Each tray of a waiter robot hangs between two columns, with one of these on each side. The same part must fit left and right; 720 a year.

Datum: the tray frame's top face, at the middle of the bracket.

- Frame: 4 mm thick; M5 x 12 screws come up through it 74 mm to each side, 5 mm in from its outer edge.
- Column: M5 threads 23 mm to each side, 32 mm up.
- Room: 11 mm between the tray's side and the column, of which 1 mm must stay free so that the tray slides in; a shim fills it later.
- A contact pad, 15 mm wide, 14 mm high and 6 mm deep, stands on the frame 46 mm forward of the middle, flush with the frame's outer edge.
- Load: 50 N down and 13 Nm in the column's plane, from 10 kg at the tray's front edge.
- In sight and in reach of hands; no screw head may stand out.

Of the 11 mm beside the tray, 1 mm is kept for sliding, so the bracket can be 10 mm thick. Aluminium plate of that thickness takes M5 threads in its edge, with 2.5 mm of metal on each side. They are 12 mm deep for the 8 mm of screw that comes through the frame.

The plate is laser-cut, then drilled and tapped in a jig. Its sole is 180 mm long to reach both frame screws. The top narrows to 114 mm round the column screws, which are countersunk. The laser leaves sharp edges, and hands reach them, so they are broken by 0.5 mm all round both faces, notches included.

The 13 Nm moment puts 13,000 / 46 = 283 N on each column screw, which M5 holds easily.

The contact pad needs a notch, 16 mm wide and 15 mm high. Turned round for the other side, the bracket would have it at the wrong end, so there is one at each end. Above a notch 29 mm of plate is left, and the stress there is about 3 MPa.

The model, in CadQuery:

```python
"""Tray bracket, built lying on its column side: x runs along the frame, y up from the frame's top face, z from the column toward the tray."""

import cadquery as cq

LEAD_IN = 0.5
TRAY_H = 28
TRAY_FRAME_Z = 2
TRAY_FRAME_T = 4
BRACKET_T, BRACKET_L, BRACKET_NECK, BRACKET_RISE, BRACKET_SCREWS, BRACKET_SCREW_H = 10, 180, 114, 22, 46, 10
BRACKET_FIX_X, BRACKET_THREAD, BRACKET_NOTCH, BRACKET_NOTCH_X = 74, 12, (16, 15), 46
PITCH = {3: 0.5, 4: 0.7, 5: 0.8, 6: 1, 8: 1.25, 10: 1.5}
TAP_DRILL = {3: 2.5, 4: 3.3, 5: 4.2, 6: 5, 8: 6.8, 10: 8.5}
CLEAR = {3: 3.4, 4: 4.5, 5: 5.5, 6: 6.6, 8: 9}
SUNK_HEAD = 2.24  # ISO 10642, times the thread
SIDES = (1, -1)  # the bracket's two ends


def tapped(body, places, m, on, depth):
    """Blind threads, each with its tap drill's run-out."""
    body = body.copyWorkplane(on).pushPoints(places).hole(m, depth)
    return body.copyWorkplane(on).pushPoints(places).hole(TAP_DRILL[m], depth + 3 * PITCH[m])


def sunk(body, places, m, on):
    """Clearance holes, countersunk for ISO 10642 heads."""
    return body.copyWorkplane(on).pushPoints(places).cskHole(CLEAR[m], SUNK_HEAD * m, 90)


BRACKET_RIM = TRAY_H - TRAY_FRAME_Z - TRAY_FRAME_T  # the tray's top, above the bracket's sole

end, neck, top = BRACKET_L / 2, BRACKET_NECK / 2, BRACKET_RIM + BRACKET_RISE

notches = (
    cq.Workplane("XY")
    .pushPoints([(way * BRACKET_NOTCH_X, 0) for way in SIDES])
    .rect(BRACKET_NOTCH[0], 2 * BRACKET_NOTCH[1])
    .extrude(BRACKET_T)
    .edges("|Z")
    .fillet(1)
)

bracket = (
    cq.Workplane("XY")
    .moveTo(-end, 0)
    .lineTo(end, 0)
    .lineTo(end, BRACKET_RIM)
    .radiusArc((neck, top), 38)
    .lineTo(-neck, top)
    .radiusArc((-end, BRACKET_RIM), 38)
    .close()
    .extrude(BRACKET_T)
    .edges("|Z and (not <Y)")
    .fillet(2)
    .edges("|Z and <Y")
    .fillet(9)
    .cut(notches)  # the front one takes the lamp's contact pad
    .faces("|Z")
    .edges()
    .chamfer(LEAD_IN)  # hands reach the cut edges
)
bracket = sunk(
    bracket,
    [(way * BRACKET_SCREWS / 2, BRACKET_RIM + BRACKET_SCREW_H) for way in SIDES],
    5,
    cq.Workplane("XY", origin=(0, 0, BRACKET_T)),
)
bracket = tapped(
    bracket,
    [(way * BRACKET_FIX_X, BRACKET_T / 2) for way in SIDES],
    5,
    cq.Workplane("XZ"),
    BRACKET_THREAD,
)

result = bracket
```
